- Covers the open, spoked centre of a turning tool disc against chips and coolant.
- It lies on a flat ring, 338 inside and 382 outside, with a 0.5 chamfer at the outer edge.
- The ring has M4 threads, 11 deep, at radius 180: eight every 45° from 0°, and one more at 67.5°.
- On the axis, a lifting thread for an M12 eye bolt begins 0.5 below the ring's face. It must be reachable with the cover on.
- Hands and cleaning rags pass over the top, so nothing may stand up or cut.
- Yearly need: 200.

A flat cover with holes is a laser job. I use 3 mm S355 plate, which takes a full countersink for M4 heads: the cone is 9 across and meets the 5 mm hole 2 mm down, leaving 1 mm of straight hole. The heads then lie flush.

The plate is 377 across. That leaves 2.5 mm of the ring showing all round, so the plate's edge never overhangs, and there are still 4 mm of metal outside each countersink.

The holes follow the ring's nine threads. As the ninth breaks the even spacing, the cap goes on in one position only.

A 14 mm eye in the centre passes the M12 eye bolt. Left open between lifts, it would let chips and coolant fall into the thread, and coolant would run on through the 0.5 mm gap into the spoked centre. So each cap gets a plug of soft nitrile rubber, punched 14.5 across from 3 mm sheet, which is pressed in by hand and prised out for lifting. The eye squeezes it to 3 × (14.5 / 14)² = 3.2 thick; pressed down onto the thread's rim, it ends 0.3 below the plate's top. A plug as thick as the whole depth, 3.5, would swell to 3.75 and could stand up under the hands. Rim and eye get a 0.25 chamfer on top, because hands reach both.

The part in CadQuery (millimetres):

```python
"""Centre cap."""

import math

import cadquery as cq

EDGE_BREAK = 0.25  # chamfer of the cut edges that a hand meets
STATIONS = 16
STEP = 360 / STATIONS
RING_SCREW_R = 180
CAP_T = 3
CAP_SCREWS = [45 * k for k in range(8)] + [3 * STEP]  # the odd one lets the cap on one way only
CAP_HOLE = 5
CAP_SINK = 9
CAP_D, CAP_EYE = 377, 14  # a rubber plug, 14.5 across and 3 thick, shuts the eye between lifts


def circle(r, angles):
    return [(r * math.cos(math.radians(a)), r * math.sin(math.radians(a))) for a in angles]


cap = (
    cq.Workplane("XY")
    .circle(CAP_D / 2)
    .circle(CAP_EYE / 2)
    .extrude(CAP_T)
    .faces(">Z")
    .edges()
    .chamfer(EDGE_BREAK)
    .faces(">Z")
    .workplane()
    .pushPoints(circle(RING_SCREW_R, CAP_SCREWS))
    .cskHole(CAP_HOLE, CAP_SINK, 90)
)

result = cap
```
